Two switch mounts slide round the rear of an actuator in a ring-shaped T-slot. Your part closes the end and supplies the slot's rear half. Take the slot's centre plane as zero, rearward positive.

The main cover is there already: a 24 mm neck with its lip ending at −1.8, inside radius 10.2, track floor at −4. From the floor rises a central post, 8 diameter at its foot, ending at +2.4, with a 2.4 mm hole right through it, 8.4 long.

Nuts in the slot are 7.5 long and lie between radii 7 and 10.2; they pull outward on both lips when clamped. The slot's mouth must be 3.6 wide. A 2.9 x 9.5 tapping screw, head 5.5 x 2.4, holds your part and must not stand proud.

It is removed with a screwdriver when mounts are changed. Indoor use to 60 °C; 5,000 a year.

The post gives both the centring and the fastening, so I build the part round a sleeve that slips over it. The sleeve is 12 outside with an 8.3 socket, and reaches down to 0.3 above the track floor. At a radius of 6 it stays 1 mm inside the nuts.

Outside it, the lip mirrors the main cover's: 24 diameter, 10.2 inner radius, starting at +1.8. That leaves the 3.6 mouth, and the track's rear floor lies at +4.

The part ends at +6.5. A bore 7 wide and 2.7 deep sinks the 2.4 high head. Under the head are 1.4 mm of plastic, so 8.1 mm of the screw enters the post, just short of the hole's far end. ABS takes the clamping pull and repeated opening, and every surface draws along the axis, so a two-plate mould does, parted at the front edge of the 25 mm rim.

The part in OpenSCAD (millimetres):

```openscad
// End cover. z runs rearward along the axis, and the slot's centre plane lies at z = 72.

$fn = 96;

LEAD_IN = 0.3;
DRAFT = 1;
MOULD_PAIR_PLAY = 0.3;
BLEND = 0.5;
TRACK_BLEND = 0.25;
NECK_D = 24;
// the T-slot between the covers, inside
TRACK_Z = 72;
TRACK_GAP = 3.6;
TRACK_L = 8;
TRACK_R = 10.2;
COVER_END = 78.5;
RIM_D = 25;
RIM_EDGE = 0.5;
POST_D = 8;
POST_END = 74.4;
SLEEVE_D = 12;
END_HOLE_D = 3.2;
END_BORE_D = 7;
END_SEAT = 75.8;

ARC_STEPS = 16;

function drafted(length, draft = DRAFT) = length * tan(draft);

function unit(v) = v / norm(v);

// The arc of a radius that rounds corner p between its neighbours.
function corner_arc(before, p, after, radius) =
    let (
        a = unit(before - p),
        b = unit(after - p),
        half = acos(a * b) / 2,
        centre = p + unit(a + b) * radius / sin(half),
        from = p + a * radius / tan(half) - centre,
        start = atan2(from[1], from[0]),
        sweep = sign(cross(-a, b)) * (180 - 2 * half)
    )
    [for (k = [0 : ARC_STEPS])
        let (angle = start + sweep * k / ARC_STEPS)
        centre + radius * [cos(angle), sin(angle)]];

// A section to revolve about z, from [r, z] corners; a rounded corner is [r, z, radius].
module half_section(points) {
    n = len(points);
    xy = [for (p = points) [p[0], p[1]]];
    polygon([for (i = [0 : n - 1])
        each len(points[i]) == 3
            ? corner_arc(xy[(i + n - 1) % n], xy[i], xy[(i + 1) % n], points[i][2])
            : [xy[i]]]);
}

lip = TRACK_Z + TRACK_GAP / 2;
floor_z = TRACK_Z + TRACK_L / 2;
foot = TRACK_Z - TRACK_L / 2 + MOULD_PAIR_PLAY;
socket = (POST_D + MOULD_PAIR_PLAY) / 2;
lean = drafted(floor_z - foot);

section = [
    [RIM_D / 2, floor_z],
    [RIM_D / 2, COVER_END, RIM_EDGE],
    [END_BORE_D / 2, COVER_END],
    [END_BORE_D / 2, END_SEAT, BLEND],
    [END_HOLE_D / 2, END_SEAT],
    [END_HOLE_D / 2, POST_END],
    [socket - drafted(POST_END - foot), POST_END, TRACK_BLEND],
    [socket, foot + LEAD_IN],
    [socket + LEAD_IN, foot],
    [SLEEVE_D / 2 - lean, foot],
    [SLEEVE_D / 2, floor_z, BLEND],
    [TRACK_R, floor_z, TRACK_BLEND],
    [TRACK_R, lip + LEAD_IN],
    [TRACK_R + LEAD_IN, lip],
    [NECK_D / 2, lip],
    [NECK_D / 2, floor_z]
];

module cover() {
    rotate_extrude()
        half_section(section);
}

cover();
```
